Six rods carry this small platform under a delta robot, and a turning spindle runs through it. Datum: the spindle's axis and the plane of the rods' balls.

The balls sit in three pairs, 120° apart: each 50 mm out and 52 mm to either side. They belong to M8 studs that lie on the line through both balls of a pair, with a seat 24 mm from the ball and 14 mm of thread. A rod pulls with up to 200 N.

The spindle runs in two bearings, 12 x 24 x 6 mm, with an 11 mm spacer between them. The stack reaches from 17 mm below the plane to 6 mm above it. From below, a swivel with a 24 mm pilot must clamp the outer rings. Its flange face lies 20 mm below the plane, and must not touch your part. It has three M3 threads on a 32 mm circle, at 60°, 180° and 300° from one pair.

Every gram counts against the payload. 100 a year.

Light, and true between six threads and one bore: that suggests a single piece of 6061-T6, milled from plate in two set-ups on a five-axis machine.

The plan is a three-armed star, 16 mm thick. Each arm is 56 mm wide, so that its sides are the studs' seats, and ends 57 mm out. An M8 thread in the middle of 16 mm keeps 4 mm above and below it, and is 16 mm deep for 14 mm of stud.

A 50 mm boss reaches down to 19.5 mm below the plane and makes room for the bearings. Their 24 mm bore stops at a 2 mm lip with a 20.5 mm hole, against which the stack is clamped. The boss ends 0.5 mm above the swivel's flange, so the screws press on the rings and not on the platform.

The three screws pass through from the top face. A 14 mm hole in each arm takes out weight, and stays almost 9 mm clear of the threads' drilled holes.

CAD program (CadQuery, mm):

```python
"""Platform."""

import math
import cadquery as cq

PAIR = 104
PLATFORM_R = 50
PITCH = {3: 0.5, 4: 0.7, 5: 0.8, 6: 1, 8: 1.25, 10: 1.5, 12: 1.75}
CLEAR = {3: 3.4, 4: 4.5, 5: 5.5, 6: 6.6, 8: 9, 10: 11, 12: 13.5}
LEAD = 0.5  # lead-in chamfer


def polar(r, angle):
    return r * math.cos(math.radians(angle)), r * math.sin(math.radians(angle))


def circle_of(r, count, first=0):
    return [polar(r, first + 360 * k / count) for k in range(count)]


def turned_by(points, angle):
    c, s = polar(1, angle)
    return [(x * c - y * s, x * s + y * c) for x, y in points]


def three_of(points):
    return [p for k in range(3) for p in turned_by(points, 120 * k)]


STUD_SEAT = 24
STUD_THREAD = 14
BAR_W = PAIR - 2 * STUD_SEAT
SWIVEL_Z = -20
SWIVEL_SCREWS = circle_of(16, 3, 60)
CLAMP_GAP = 0.5  # between swivel and platform, so that the screws clamp the outer rings even when both are 0.12 narrow
PLATFORM_TOP, PLATFORM_BOTTOM, PLATFORM_BOSS, PLATFORM_HOLES = 8, SWIVEL_Z + CLAMP_GAP, 50, circle_of(34, 3)
SPINDLE_BEARING, BEARING_SPACER_L = (12, 24, 6), 11  # 7901, a matched pair back to back
SWIVEL_PILOT = 3


def tapped(plane, d, depth):
    """Blind threads, drilled two pitches deeper."""
    pitch = PITCH[d]
    thread = cq.Workplane(plane).circle(d / 2).extrude(-depth)
    drill = cq.Workplane(plane).circle((d - pitch) / 2).extrude(-(depth + 2 * pitch))
    return thread.union(drill)


STUD_TAP_DEPTH = STUD_THREAD + 2
PLATFORM_HOLE_D = 14
PLATFORM_WEB = 20.5
LOWER_BEARING = SWIVEL_Z + SWIVEL_PILOT
UPPER_BEARING = LOWER_BEARING + SPINDLE_BEARING[2] + BEARING_SPACER_L
BEARING_BORE_L = UPPER_BEARING + SPINDLE_BEARING[2] - PLATFORM_BOTTOM

platform_plan = three_of([(PLATFORM_R - 12, -BAR_W / 2), (PLATFORM_R + 7, -BAR_W / 2), (PLATFORM_R + 7, BAR_W / 2), (PLATFORM_R - 12, BAR_W / 2)])

boss = cq.Workplane("XY", origin=(0, 0, PLATFORM_BOTTOM)).circle(PLATFORM_BOSS / 2).extrude(-PLATFORM_BOTTOM)

platform = (
    cq.Workplane("XY", origin=(0, 0, -PLATFORM_TOP))
    .polyline(platform_plan)
    .close()
    .extrude(2 * PLATFORM_TOP)
    .edges("|Z")
    .filter(lambda e: math.hypot(e.Center().x, e.Center().y) < PLATFORM_R)
    .fillet(10)
    .union(boss)
    .faces("<Z")
    .workplane(origin=(0, 0, 0))
    .cboreHole(PLATFORM_WEB, SPINDLE_BEARING[1], BEARING_BORE_L)
    .faces("<Z")
    .edges(cq.selectors.RadiusNthSelector(0))
    .chamfer(LEAD)
    .faces(">Z")
    .workplane(origin=(0, 0, 0))
    .pushPoints(PLATFORM_HOLES)
    .hole(PLATFORM_HOLE_D)
    .faces(">Z")
    .workplane(origin=(0, 0, 0))
    .pushPoints(SWIVEL_SCREWS)
    .hole(CLEAR[3])
)

stud_side = cq.Plane(origin=(PLATFORM_R, BAR_W / 2, 0), xDir=(1, 0, 0), normal=(0, 1, 0))
stud_taps = tapped(stud_side, 8, STUD_TAP_DEPTH).mirror("XZ", union=True)
for k in range(3):
    platform = platform.cut(stud_taps.rotate((0, 0, 0), (0, 0, 1), 120 * k))

result = platform
```
